- Slim rod that steadies the free lower corner of a robot's upright glass screen sideways. It bears no weight. Visitors see it, and see through beside it.
- Datum: the top of a fixed steel post under the deck, with a thread M10 x 1, 26 mm deep. The deck's sheet lies on it, 1.5 mm thick with an 11 mm hole; a thin nut on top locks the rod.
- Above: a small fork that grips the glass. Its underside is 124 mm up, and it has a bore of 6 mm, 10.5 mm deep, from below.
- The fork touches the glass about 153 mm up. A visitor's push gives 100 N there, sideways.
- The rod must come out with the screen in place, by hand tools. Its height must be adjustable.
- 200 a year; wiped with household cleaners.

The push decides the steel. 100 N at 153 mm is 15.3 N m at the post, and in the thread's core of 8.8 mm that makes about 230 MPa, the yield point of mild steel. 42CrMo4 stands it with a good margin, so the rod can stay at 10 mm and remain slim to look at.

It is 136 mm long to its shoulder, with 12 mm of it in the post. On top a spigot of 5.9 mm, 10 mm long, enters the fork's bore, and the shoulder carries the fork. The post's thread has depth to spare: screwed down by 11 mm, the rod leaves the fork, which can be taken away, and then it unscrews and comes out under the glass. The thread is 30 mm long for this travel, and its 1 mm pitch sets the height finely.

Two flats, 8 mm across, take a spanner close under the fork. Both ends are turned on bright bar, and nickel plating stands the cleaning.

CAD program (build123d, mm):

```python
"""Stay. It steadies the free corner sideways and bears no weight. Run down 11 mm by its flats, it frees its cap, the fork, and then comes out. z = 0 is its lower end, 12 mm under the post's top."""

from build123d import *

SIDES = (-1, 1)
SHEET = 1.5
DECK_TOP = 381.5
STAY_D = 10
STAY_IN = 12
STAY_SPIGOT = 6
STAY_SPIGOT_L = 10
DECK_UNDER = DECK_TOP - SHEET
STAY_Z = DECK_UNDER - STAY_IN
STAY_FLATS, STAY_FLATS_L = 8, 10
STAY_CAP_Z = 504
LOW, HIGH = (Align.CENTER, Align.CENTER, Align.MIN), (Align.CENTER, Align.CENTER, Align.MAX)
STAY_L = STAY_CAP_Z - STAY_Z
STAY_CHAMFER, STAY_PLAY = 0.7, 0.1

with BuildPart() as stay:
    Cylinder(STAY_D / 2, STAY_L, align=LOW)
    with Locations((0, 0, STAY_L)):
        Cylinder((STAY_SPIGOT - STAY_PLAY) / 2, STAY_SPIGOT_L, align=LOW)
    ends = stay.edges().filter_by(GeomType.CIRCLE).sort_by(Axis.Z)
    chamfer([ends[0], ends[-1]], STAY_CHAMFER)
    with Locations(*[(0, s * (STAY_FLATS + STAY_D) / 2, STAY_L) for s in SIDES]):
        Box(STAY_D, STAY_D, STAY_FLATS_L, align=HIGH, mode=Mode.SUBTRACT)

result = stay.part
```
